- Lifting propeller for a quadcopter; it turns anticlockwise seen from above. Two a craft, so 4,000 a year.
- Thrust: 22 N at 23,000 rpm, with no more than 0.3 N m from the motor.
- Diameter 178 mm, to interchange with common 7-inch spares.
- It sits on a flat motor boss 10 mm across, over a 5 mm stud. An M5 locknut with an 11 mm flange clamps it; the nut's seat must be 7 mm above the boss.
- The motor's bell below is 33 mm across. Its top slopes away from the boss, starting 5 mm below the propeller's seat.
- Used outdoors in damp and dry air. It will strike grass, and pilots replace it by hand.

At 23,000 rpm a blade of about 2 g, centred 33 mm out, pulls with about 380 N, so the root decides the material. PA6-GF30 is strong enough there even when moist. The root is 4.4 mm thick with a 1 mm fillet, where I estimate 60 MPa, still to be tested.

Three blades share the thrust. They are widest, 17.8 mm, between 24 and 32 mm from the axis and taper to 4.6 mm at the tip. From 42 mm outward their slope gives a pitch of about 89 mm a turn; nearer the hub the pitch is less.

Moulding sets the thin limits: 0.8 mm at the tip, and a trailing edge of at least 0.5 mm over the working span, which fills and doesn't chip. A sharper edge would have less drag.

The hub is 13 mm across, so it carries the nut's whole flange. It is fed from a central sprue, and the 5.03 mm bore is drilled and reamed there afterwards, which removes the gate and centres the propeller closely.

The part in FreeCAD (millimetres):

```python
"""Propeller CCW."""

import math
import FreeCAD as App
import Part
from FreeCAD import Vector

HUB_D, HUB_H, HUB_STOCK, HUB_BORE, BLADES, ROOT_FILLET = 13, 7, 2, 5.03, 3, 1
BLADE = [
    (3, 6.2, 0.4, 4.5, 0, 2.6, 4.1),
    (7, 8.8, 2, 4.4, 0.1, 2, 4.3),
    (11.5, 13, 5.6, 3.7, 0.4, 1.1, 5.1),
    (17, 16.2, 8.2, 2.8, 0.7, 0.7, 6.1),
    (24, 17.8, 8.6, 2.1, 0.9, 0.65, 6.6),
    (32, 17.8, 7.4, 1.7, 0.9, 0.65, 6.7),
    (42, 16.6, 5.6, 1.45, 0.85, 0.6, 6.6),
    (53, 14.8, 4, 1.2, 0.7, 0.6, 6.4),
    (64, 12.6, 2.8, 1.05, 0.55, 0.6, 6.2),
    (74, 10.2, 1.95, 0.9, 0.4, 0.55, 6),
    (82, 7.8, 1.35, 0.8, 0.3, 0.55, 5.9),
    (89, 4.6, 0.75, 0.8, 0.15, 0.55, 5.8),  # the tip keeps the least wall of moulded filled nylon
]
AEROFOIL = [(0, 0), (0.02, 0.39), (0.08, 0.72), (0.18, 0.94), (0.32, 1), (0.5, 0.88), (0.75, 0.52), (1, 0)]  # share of the chord, share of the thickness
CENTROID, MEAN_CAMBER = 0.445, 0.75  # the aerofoil's centroid, in shares of chord and camber
UP = Vector(0, 0, 1)


def camber_point(row, share):
    """On a section's camber line, so far along the chord. In plan, every section's centroid lies near the blade's radius."""
    radius, width, rise, _, camber, _, height = row
    return Vector(radius, width * (CENTROID - share), height + rise * (CENTROID - share) + camber * (4 * share * (1 - share) - MEAN_CAMBER))


def blade_wire(row):
    """One curve from the trailing edge along the face, round the nose and back."""
    *_, thickness, _, edge, _ = row
    rim = [(side * math.sqrt(s), camber_point(row, s) + Vector(0, 0, side * (t * thickness + (1 - t) * s * edge) / 2))
           for side, stations in ((-1, AEROFOIL[:0:-1]), (1, AEROFOIL)) for s, t in stations]
    steps, points = map(list, zip(*rim))
    curve = Part.BSplineCurve()
    curve.interpolate(Points=points, Parameters=steps)
    return Part.Wire([curve.toShape(), Part.makeLine(points[-1], points[0])])


def hub(inset=0):
    """Drafted, and taller than the finished hub."""
    radius = HUB_D / 2 - inset
    cone = Part.makeCone(radius, radius - 0.15, HUB_H + HUB_STOCK - 2 * inset, Vector(0, 0, inset))
    return cone.rotated(Vector(), UP, 180)  # the seam lies between two blades


def propeller_blank():
    """Hub and blades without the bore. Each blade is filleted to a stub that lies just inside the hub, and its back runs flush into the hub's top."""
    blade = hub(0.03).fuse(Part.makeLoft([blade_wire(row) for row in BLADE], True, False, False, 8))
    side = [f for f in blade.Faces if isinstance(f.Surface, Part.Cone)][0]
    root = [e for e in side.Edges if isinstance(e.Curve, Part.BSplineCurve)]
    blade = blade.makeFillet(ROOT_FILLET, root)

    blank = hub()
    for k in range(BLADES):
        blank = blank.fuse(blade.rotated(Vector(), UP, 360 * k / BLADES))
    return blank.cut(Part.makeCylinder(HUB_D / 2 + ROOT_FILLET, HUB_STOCK, Vector(0, 0, HUB_H)))


propeller = propeller_blank().cut(Part.makeCylinder(HUB_BORE / 2, HUB_H))

result = propeller.removeSplitter()
Part.show(result)
```
